- Clamps a HEPA filter from above in a safety cabinet and forms the base of the pressure box that feeds it.
- Filter: 450 mm from back to front, 1,140 mm across, with a 20 mm border. Datum: its centre. Between it and this part lies a 6 mm foam gasket, squeezed to 4 mm.
- A sheet hood is welded on top; its walls stand 224 mm fore and aft of the centre and 567 mm to each side.
- Four M6 bolts pull down at 165 mm fore and aft, 584 mm to each side. Round each, an 11 mm spring pushes up with 87 N.
- For a change the bolts are backed off, the springs raise this part 13 mm, and the filter slides out forward.
- The whole box also leaves forward, between posts 1,200 mm apart.
- Pressure inside: up to 600 Pa.
- 300 a year; fumigated before each change.

The gasket needs even pressure although the bolts can only stand beyond the filter's ends. I take a flat ring of 3 mm steel, laser-cut, bent, welded to the hood and powder-coated. It is eight times as stiff as 1.5 mm sheet.

- **Opening.** 410 x 1,100 mm, the same as inside the filter's border, so almost none of the filter's face is covered.
- **Ears.** Four ears, 40 mm wide, carry the 6.6 mm bolt holes. They end 595 mm from the centre, 5 mm inside the posts. Pressure lifts with 600 Pa x 0.41 m x 1.10 m = 271 N, or 68 N a bolt. On a 16 mm arm that gives 68 x 16 / 60 mm³ = 18 MPa. The foam's force comes on top, and it is the larger: soft foam squeezed by a third pushes back with about 0.03 N/mm², which on the gasket's 55,700 mm² is 1,670 N, or 417 N a bolt. Together that makes 485 x 16 / 60 = 129 MPa, just under the 140 MPa at which the softest DC01 sheet yields. So the ears hold only with soft foam: the gasket must be ordered to push back with no more than 0.03 N/mm² at 4 mm.
- **Lips.** Edges folded down at the back and at both ends locate the filter with 1 mm of play. They reach 13 mm below its top when clamped. The front has no lip, because the filter leaves that way.

The part in build123d (millimetres):

```python
"""Plenum frame. x runs forward and y across from the filter's centre; z = 0 is the upper face, which the hood is welded to."""

from itertools import pairwise
from build123d import *

SHEET = 1.5
PLATE = 3
DECK = 800
FRAME = 20
INSET = 2
MAIN = (450, 1140)
MAIN_X = 365
BOTH = (-1, 1)
CLEAR = {3: 3.4, 4: 4.5, 5: 5.5, 6: 6.6, 8: 9}
LIFT_BOLTS = [Pos(MAIN_X + a * 165, b * (MAIN[1] / 2 + 14), DECK) for a in BOTH for b in BOTH]


def strip(path, width, t=SHEET, plane=Plane.XZ):
    """Adds sheet that is bent along a path, to an inside radius of one thickness. The metal lies left of the path."""
    face = [Vector(p) for p in path]
    left = [Vector(a.Y - b.Y, b.X - a.X).normalized() for a, b in pairwise(face)]
    back = [p + (m + n) * (t / (1 + m.dot(n))) for p, m, n in zip(face, left[:1] + left, left + left[-1:])]
    radii = [2 * t if m.cross(n).Z > 0 else t for m, n in pairwise(left)]
    with BuildSketch(plane) as section:
        Polygon(*face, *back[::-1], align=None)
        for corner, r in [*zip(face[1:], radii), *zip(back[1:], (3 * t - r for r in radii))]:
            fillet(section.vertices().sort_by_distance(corner)[0], r)
    extrude(section.sketch, width / 2, both=True)


def pierce(places, d, depth=8):
    with Locations(*places):
        Cylinder(d / 2, 2 * depth, mode=Mode.SUBTRACT)


def within(size, border):
    return [side - 2 * border for side in size]


size = MAIN
rods = LIFT_BOLTS
middle = MAIN_X
front_lip = False

holes = [Pos(rod.position.X - middle, rod.position.Y) for rod in rods]
with BuildPart() as p:
    with BuildSketch():
        Rectangle(*within(size, INSET))
        with Locations(*(hole * Pos(0, -4 if hole.position.Y > 0 else 4) for hole in holes)):
            RectangleRounded(40, 30, 5)
    extrude(amount=-PLATE)
    for plane, half, width in ((Plane.XZ, size[0] / 2 + 1 + PLATE, size[1] - 4), (Plane.YZ, size[1] / 2 + 1 + PLATE, 120)):
        lips = [(half, -20), (half, 0), (-half, 0), (-half, -20)]  # they locate the filter
        strip(lips if front_lip or plane == Plane.YZ else lips[1:], width, PLATE, plane)
    with BuildSketch():
        RectangleRounded(*within(size, FRAME), 5)
    extrude(amount=-PLATE, mode=Mode.SUBTRACT)
    pierce(holes, CLEAR[6])

result = p.part
```
